On a glass lifter, an aluminium vacuum union with a 45.5 mm bore and 70 mm outside sits on the 44.9 mm nose of a slowly turning spindle, and this part keeps it from sliding off. The spindle's end stands 0.3 mm out of the union's front face and has an M6 thread in its centre, 14 mm deep, with two sealed plugs sunk 0.5 mm below the surface beside it. Behind the union, 0.5 mm from its rear face, the spindle steps up to 50 mm. Hoses may tug the union forward with 100 N while the spindle makes up to 1.7 turns a minute beneath it, in the open; the plan is 80 a year.

A disc held on the spindle's end does the job. It turns with the spindle, and the 0.3 mm by which the nose stands out becomes the union's play towards the disc (0.8 mm in all, with the 0.5 mm behind), so the disc retains the body without clamping it.

At 58 mm across it overlaps the union's bore by 6.25 mm all round, ample for 100 N, and stays inside the body's 70 mm. It also covers the two plugs.

It is turned from black acetal bar, which is light and proof against weather. So is 6061-T6, but that is the same metal as the body that the disc touches. When the hoses tug, the two rub dry under 100 N, and bare aluminium galls on aluminium and sheds grit beside the union's seals. Acetal slides on aluminium without grease, and over the ring where they touch, 100 N is only 0.1 MPa. As it slowly yields under a screw's head, the screw goes in with thread locker, at no more than 2 N m.

The thickness of 5 mm comes from the screw. A countersink of 13.44 mm for an M6 head goes 3.4 mm deep and leaves 1.6 mm of straight hole below. The head then lies flush, with nothing to catch a hose or glove, and the outer rim is chamfered by 1 mm.

The model, in CadQuery:

```python
"""Union cap, of black acetal: it rubs dry on the aluminium union."""

import cadquery as cq

CLEAR = {3: 3.4, 4: 4.5, 5: 5.5, 6: 6.6, 8: 9, 10: 11, 16: 17}
UNION_CAP_D, UNION_CAP_T, UNION_CAP_SINK = 58, 5, 13.44

result = (
    cq.Workplane("XY")
    .circle(UNION_CAP_D / 2)
    .extrude(UNION_CAP_T)
    .faces(">Z")
    .edges()
    .chamfer(1)
    .faces(">Z")
    .workplane(origin=(0, 0, UNION_CAP_T))
    .cskHole(CLEAR[6], UNION_CAP_SINK, 90)
)
```
